Through this neck a contractor fills a spraying drone's tank from a can, so at least 100 mm must stay clear. It joins permanently and tightly to a flat spot of a 3 mm HDPE tank wall with a 114 mm hole. Heights count from the tank's outer face. A screw cap fits a 120 mm neck with a right-hand thread of 6 mm pitch, 2.4 mm high, which starts at 16.5 mm and runs for two turns; the cap's sponge gasket presses on the rim at 34 mm. A clamp band for the cap's tether sits between 3.2 and 12.8 mm. It meets pesticide and sun, and 3,000 are needed each year.

A leak-free joint to an HDPE tank is a weld, so the neck is HDPE too. Injection moulding gives the true thread and flat rim that the cap needs.

A spigot 113.6 mm across centres the neck in the tank's hole with 0.2 mm a side. A flange 128 mm across and 2 mm thick lies on the tank, and gives a ring 7 mm wide for spin welding. From there it slopes up to the neck at 3 mm, just below the band.

The wall is about 3 mm, and the bore widens toward the rim so that the core can leave. At its narrowest it is 110 mm. The thread ends below the rim, which stays smooth for the gasket and has a 0.5 mm chamfer outside to start the cap.

The model, in CadQuery:

```python
"""Filler neck."""

from math import radians, tan
import cadquery as cq

LEAD_IN = 0.5
LEG_PLAY = 0.2
TANK_WALL = 3
FILLER_NECK = dict(d=120, h=34, pitch=6, start=16.5, ridge=2.4, crest=1.2, hole=114)
NECK_TURNS = 2
NECK_WALL, NECK_FLANGE = 3, 4


def half_turn(root, crest, crest_width, pitch):
    """Half a turn of a right-hand 60 degree thread about z, from +x through +y."""
    top = crest_width / 2
    foot = top + abs(crest - root) * tan(radians(30))
    path = cq.Wire.makeHelix(pitch, pitch / 2, root)
    section = cq.Workplane("XZ").polyline([(root, -foot), (crest, -top), (crest, top), (root, foot)]).close()
    return section.sweep(path, isFrenet=True).val()


def neck_thread(neck, play, half_turns):
    r, pitch = neck["d"] / 2, neck["pitch"]
    ridge = half_turn(r - 0.3, r + neck["ridge"] + play, neck["crest"] + 0.3 * bool(play), pitch)
    return cq.Workplane().newObject(
        [ridge.moved(cq.Location((0, 0, neck["start"] + k * pitch / 2), (0, 0, 1), 180 * k)) for k in half_turns]
    )


def welded_neck(neck, bore):
    """Injection moulded, as a rotomoulded thread scatters too much for its cap, and spin-welded into the tank, whose face is z = 0."""
    r, h, spigot = neck["d"] / 2, neck["h"], neck["hole"] / 2 - LEG_PLAY
    return (
        cq.Workplane("XZ")
        .polyline([(spigot - LEAD_IN, -TANK_WALL), (spigot, LEAD_IN - TANK_WALL), (spigot, 0), (r + NECK_FLANGE, 0), (r + NECK_FLANGE, 2),
                   (r, NECK_WALL), (r, h - LEAD_IN), (r - LEAD_IN, h), *bore, (spigot - 1.8, -TANK_WALL)])
        .close()
        .revolve(360, (0, 0), (0, 1))
        .rotate((0, 0, 0), (0, 0, 1), 70)
        .union(neck_thread(neck, 0, range(2 * NECK_TURNS)))
    )


r = FILLER_NECK["d"] / 2 - NECK_WALL

result = welded_neck(FILLER_NECK, [(r + 0.3, FILLER_NECK["h"]), (r - 0.2, NECK_WALL), (r - 1.9, 1)])
```
